At each corner of the vehicle the upper end sheet is cut back at 45 degrees, and leaves a triangular hole on top of the nose. Design the plate that closes it.

Coordinates are from the vehicle's middle and its axle, and heights from the floor. At height 145 mm, the outer face of the cut-back sheet runs from (170, 510) to (225, 455). The nose sheet's inner face is at 510 - 3 = 507, its corner is bent to 3 mm inside, and its bent side runs back to 485 with the inner face at 222. From there on the side wall's inner face is at 221. The plate's top is level with the nose, at 145.

At two of the four corners a whip aerial of 35 g stands at (206, 496) on a magnetic foot of 27 mm. It must hold without a screw. Mopping water splashes here. There are left and right corners, 800 plates a year in all.

The magnetic foot decides the material: the plate has to be steel. S235 of 3 mm welds well to the nose sheet of the same thickness, and is coated with the body.

The plate is 64 mm wide and 80 long. Two straight edges follow the nose and the side wall, and the corner between them is rounded to 3 mm to sit in the nose's bend. Along the nose's bent side 1 mm stays open, and the weld fills it. The aerial's foot reaches to 496 + 13.5 = 509.5, 2.5 mm past the plate's front edge, so the weld is ground flush on top before the cut-back sheet is set on. The inner edge is slanted and lies more than 20 mm behind the cut-back sheet, so that no gap opens under it if that sheet sits a little off.

The plate is flat and has no bends or countersinks. Turned over, it fits the opposite corner, and one laser-cut piece serves all four.

The model, in CadQuery:

```python
"""Ledge. Closes a corner of the nose under the cut-back sheet; the origin is under the aerial, at half the plate's thickness, and y points from the nose toward the axle."""

import cadquery as cq

WIDTH = 450
SKIN_T = 3
FRAME_T = 4
HALF_W = WIDTH / 2
INNER_X = HALF_W - FRAME_T
NOSE_Y = 510
AERIAL_AT = (206, 496)

side, front = INNER_X - AERIAL_AT[0], AERIAL_AT[1] - NOSE_Y + SKIN_T
ledge = (
    cq.Workplane("XY")
    .workplane(offset=-SKIN_T / 2)
    .polyline([(side - 64, front), (side, front), (side, front + 80), (side - 10, front + 80), (side - 64, front + 20)])
    .close()
    .extrude(SKIN_T)
    .edges("|Z")
    .edges(cq.selectors.NearestToPointSelector((side, front, 0)))
    .fillet(SKIN_T)
)

result = ledge
```
